We need the piece that closes the foot of an oil-filled, submerged motor. It holds a rubber diaphragm in place and lets well water reach its underside.

Heights are from the foot's outer face, going up into the motor. The foot's opening is 74 mm across, and behind it the bore is 78 mm. A snap ring of 3.2 mm round wire lies in that bore, its wire centred 2.6 mm up on a 74.8 mm circle. It must carry your piece and must not be able to spring inward. The diaphragm's rim has a flat underside, from 70 to 78 mm diameter, which you hold at 5.1 mm. Inside the rim is a cup of 64.6 mm bore, which needs support from within. Its floor is 32.5 mm above the rim's underside and must be free to sink 17 mm.

Oil and water pressures are practically equal. Nothing may stand below the foot. Yearly need: 20,000.

The cover sits in well water for years and is a plain round shape, so it is blanked, drawn and pierced from 1 mm stainless 304.

The flange is 73.6 mm across and passes the 74 mm opening with 0.2 mm a side. Its edge lies 0.6 mm inside the centre circle of the snap ring's wire. It therefore bears on the wire's inner shoulder and pushes the ring outward into the bore: the harder the rubber presses, the firmer the ring sits.

The middle is drawn upward into a cup 66 mm outside. That stretches the diaphragm's 64.6 mm bore by 0.7 mm a side and holds it round. The cup is 14 mm high overall, so its top is 13 mm above the flange's upper face. The diaphragm's floor can sink 32.5 − 13 = 19.5 mm.

The bends have a 2 mm inside radius, twice the sheet. A 6 mm port in the centre lets the water in and out.

The part in build123d (millimetres):

```python
"""Bottom cover. z = 0 is the flange's underside, 4.1 mm above the foot's outer face; z goes up into the motor."""

from build123d import *

COVER_T, COVER_R, COVER_RIM_R, COVER_H, PORT_D = 1, 33, 36.8, 14, 6


def sheet_section(points, thickness, bend):
    """Half section of a formed wall, from its middle line."""
    with BuildSketch(Plane.XZ) as half:
        with BuildLine():
            FilletPolyline(*points, radius=bend)
        trace(line_width=thickness)
    return half.sketch


r, low, high = COVER_R - COVER_T / 2, COVER_T / 2, COVER_H - COVER_T / 2
with BuildPart() as cover:
    revolve(sheet_section([(PORT_D / 2, high), (r, high), (r, low), (COVER_RIM_R, low)], COVER_T, 2.5 * COVER_T))

result = cover.part
```
